- Drives the propeller of a model submarine from a motor in the dry space, through a lip seal and flooded space.
- Datum: x aft from the bow collar's front face.
- Coupling hub: 4 mm bore, x 351.4 to 358, with an M3 set screw at x 354.7. The coupling's middle is open for another 3 mm ahead of it.
- Front bush with lip seal, for 4 mm: x 359 to 388, its plain bearing ending at x 379.
- Tail bush, 4.03 mm bore: x 574 to 590.
- Propeller: M4 thread 12 mm deep from x 594.2, with an M4 nut 3.2 mm thick jammed against its front.
- Torque 0.05 N m running, 0.15 N m with the motor stalled; 3,700 rpm, 5,000 unloaded.
- Fresh water, greased at the seal. One is made.

Seal and bushes ask for a smooth, rustproof 4 mm, so the shaft is bright stainless bar and keeps its drawn surface. It is 255 mm long, from x 349 to 604, which puts almost 10 mm of thread into the propeller.

The thread's core, 3.1 mm, is the weakest section. A stalled motor's 0.15 N m gives 16·150/(π·3.14³) = 25 N/mm² there, well within the steel. Between the bushes 195 mm run free. A 4 mm steel shaft of that span whirls at about 12,000 rpm, more than twice the unloaded speed, so it needs no middle bearing.

The aft 15 mm are threaded M4 for the nut and the propeller. At the front a flat, 8 mm long and 0.4 deep, takes the set screw, so the hub cannot slip and any burr stays below the bore. Both ends are chamfered by 0.5 mm, which leads them into the seal's lip. Behind the chamfers, though, the thread and the sharp edges of the flat could still cut it. So the flat's edges and the step at its end are rounded and polished, and the shaft is greased and pushed in from aft, flat end first; the thread then never passes the lip.

The model, in CadQuery:

```python
"""Propeller shaft, along z: its front end, z = 0, lies at x = 349, and z points aft. Its aft end is threaded M4 for the propeller."""

import cadquery as cq

SHAFT_D = 4
SHAFT_FLAT = 1.6
SHAFT_L = 255
SHAFT_FLAT_L = 8

shaft = cq.Workplane("XY").circle(SHAFT_D / 2).extrude(SHAFT_L).faces("<Z or >Z").edges().chamfer(0.5)
flat = (
    cq.Workplane("XY")
    .box(SHAFT_D, SHAFT_D, SHAFT_FLAT_L, centered=(True, False, False))
    .translate((0, SHAFT_FLAT, 0))
)

result = shaft.cut(flat)
```
